A white cover goes on the front of each knee of a black figure. Measure from the hip axis at mid-thigh: y up, z forward, leg hanging.

1. The thigh offers a flat at z 7.5, below a step at y -15.5.
2. Two holes in that flat, at x ±6 and y -19.8, have crush ribs round a 1.8 mm circle and are 3.75 mm deep.
3. The shin swings forward and its top edge then comes up to y -31.6 in front of the thigh.
4. The thigh lifts to 90°. The chest's lower edge is then about 12 mm above the hip axis, at 16 mm ahead of it.
5. The other knee is 32 mm away, centre to centre.
6. It is pressed on by hand, the colour must not wear off, and it carries no load beyond handling.
7. Left and right are the same. 20,000 a year.

White ABS coloured right through settles the wear, and a shallow shell parted at its rim is a simple moulding. The wall is 1.5 mm.

Two neighbours set the height. The top edge sits 0.12 mm under the thigh's step, and the bottom ends at y -31, just clear of the shin. The front is a crown of 20 mm radius. It stands 13 mm forward in the middle but only 11.7 mm at the top edge, and that is what lets the lifted thigh reach 90° under the chest.

The pad is 25.6 mm wide, leaving 6.4 mm between the knees. Two 3.2 mm posts rest on the thigh's flat and end in 2 mm pins, 3.5 mm long. The crush ribs grip the pins, so it needs no glue, and two pins stop it turning.

The part in CadQuery (millimetres):

```python
"""Knee pad."""

import math
import cadquery as cq

WALL = 1.5
DRAFT = 1
RIB_DRAFT = 0.6
LEAD_IN = 0.3
SNUG = 0.06  # half the gap between the top edge and the thigh's step
PIN, PIN_LENGTH = 2, 3.5
POST = 3.2
HIP_HEIGHT = 56
PAD_HEIGHT = 40.5
THIGH_STEP = PAD_HEIGHT - HIP_HEIGHT
KNEE_R = 7.5
PAD_PINS = [(-6, -19.8), (6, -19.8)]
PAD_HALF, PAD_WIDEST, PAD_TOP_HALF, PAD_FRONT, PAD_CROWN = 12.8, -21.7, 11.3, 13, 20
PAD_BOTTOM, PAD_BOTTOM_HALF = -31, 10.2


def rise(run, angle=DRAFT):
    return abs(run) * math.tan(math.radians(angle))


def posts(spots, top, root, length=PIN_LENGTH):
    """Bosses from the level root down to top, each with a pin that has a lead-in at its end."""
    end = top - length
    post = (
        cq.Workplane("XZ")
        .polyline([
            (0, end),
            (PIN / 2 - LEAD_IN, end),
            (PIN / 2, end + LEAD_IN),
            (PIN / 2, top),
            (POST / 2, top),
            (POST / 2 + rise(top - root, RIB_DRAFT), root),
            (0, root),
        ])
        .close()
        .revolve(360, (0, 0), (0, 1))
    )
    return [post.translate((x, y, 0)) for x, y in spots]


def pad_form(inset=0):
    top, bottom = THIGH_STEP - 2 * SNUG - inset, PAD_BOTTOM + inset
    half = PAD_HALF - inset
    top_half, bottom_half = PAD_TOP_HALF - 0.6 * inset, PAD_BOTTOM_HALF - 0.4 * inset
    front = (
        cq.Sketch()
        .segment((-bottom_half, bottom), (bottom_half, bottom))
        .arc((bottom_half, bottom), (half, PAD_WIDEST), (top_half, top))
        .segment((top_half, top), (-top_half, top))
        .arc((-top_half, top), (-half, PAD_WIDEST), (-bottom_half, bottom))
        .assemble()
        .vertices("<Y")
        .fillet(4.5 - inset)
    )
    crown = (
        cq.Workplane("YZ", origin=(-20, PAD_WIDEST - 1, PAD_FRONT - PAD_CROWN))
        .circle(PAD_CROWN - inset)
        .extrude(40)
    )
    return (
        cq.Workplane("XY", origin=(0, 0, KNEE_R))
        .placeSketch(front)
        .extrude(PAD_FRONT + 1 - KNEE_R, taper=DRAFT)
        .intersect(crown)
        .faces(">Z")
        .edges("not >Y")
        .fillet(2.4 - inset)
    )


part = pad_form().cut(pad_form(WALL))
for post in posts(PAD_PINS, KNEE_R, PAD_FRONT - 1):
    part = part.union(post)

result = part
```
